- Lies between a holding brake and its seat in a motor's rear housing, and sets the brake's air gap. One for each of 3,000 motors a year.
- The space to fill is 0.5 mm nominal but varies by ±0.3 mm from motor to motor. The gap must come within 0.05 mm.
- Centre datum is the shaft. The brake is 76 mm across, in a 76.03 mm bore.
- Three M4 screws pass at radius 34.5 mm, at 0, 120 and −120°.
- A 3 mm dowel passes at radius 27 mm, 120°.
- Two brake leads pass at radius 31 mm, −19°.
- A 35 mm bearing goes through the middle.
- Load: clamping, and the brake's 9 N m, which crosses the shim by friction; dry, warm.

The shim's thickness is its function, so it comes from precision-rolled 301 strip and no face is machined. It is made from 0.2 to 0.8 mm in steps of 0.05 mm, and the fitter picks one after gauging. A laser cuts every thickness with the same program; a punch would need its clearance changed across that range. The laser's burr must be stoned off flush, because it would add to the thickness, and the steps alone can put the gap out by 0.025 of the 0.05 mm allowed.

The outside is 75.6 mm, which drops freely into the brake's bore. The middle is open to 40 mm, clear of the bearing. Screw holes are 4.5 mm and the dowel hole is 3.3 mm, so the dowel places the brake and not the shim. A 9 mm hole lets the leads through.

Outside each screw hole only 1.05 mm of metal is left. That is enough here because the shim is squeezed flat and carries no pull.

The part in build123d (millimetres):

```python
"""Gap shim. Lies under the brake's body and sets its air gap. It is made 0.2 to 0.8 thick, in steps of 0.05; the middle one is drawn."""

from math import cos, radians, sin
from build123d import *

DOWEL_D = 3
BRAKE_CIRCLE = 69
BRAKE_ANGLES = (0, 120, -120)
LEAD_HOLE_ANGLE = -19
GAP_SHIM_D, GAP_SHIM_BORE, GAP_SHIM_T, BRAKE_HOLE_D = 75.6, 40, 0.5, 4.5
BRAKE_DOWEL_R, BRAKE_DOWEL_ANGLE, BRAKE_LEAD_R, BRAKE_LEAD_HOLE_D = 27, BRAKE_ANGLES[1], 31, 9


def polar(r, angle):
    return r * cos(radians(angle)), r * sin(radians(angle))


GAP_SHIM_HOLES = [*[(polar(BRAKE_CIRCLE / 2, a), BRAKE_HOLE_D) for a in BRAKE_ANGLES], (polar(BRAKE_DOWEL_R, BRAKE_DOWEL_ANGLE), DOWEL_D + 0.3),
                  (polar(BRAKE_LEAD_R, LEAD_HOLE_ANGLE), BRAKE_LEAD_HOLE_D), ((0, 0), GAP_SHIM_BORE)]

with BuildPart() as part:
    with BuildSketch():
        Circle(GAP_SHIM_D / 2)
        for xy, d in GAP_SHIM_HOLES:
            with Locations(xy):
                Circle(d / 2, mode=Mode.SUBTRACT)
    extrude(amount=GAP_SHIM_T)

result = part.part
```
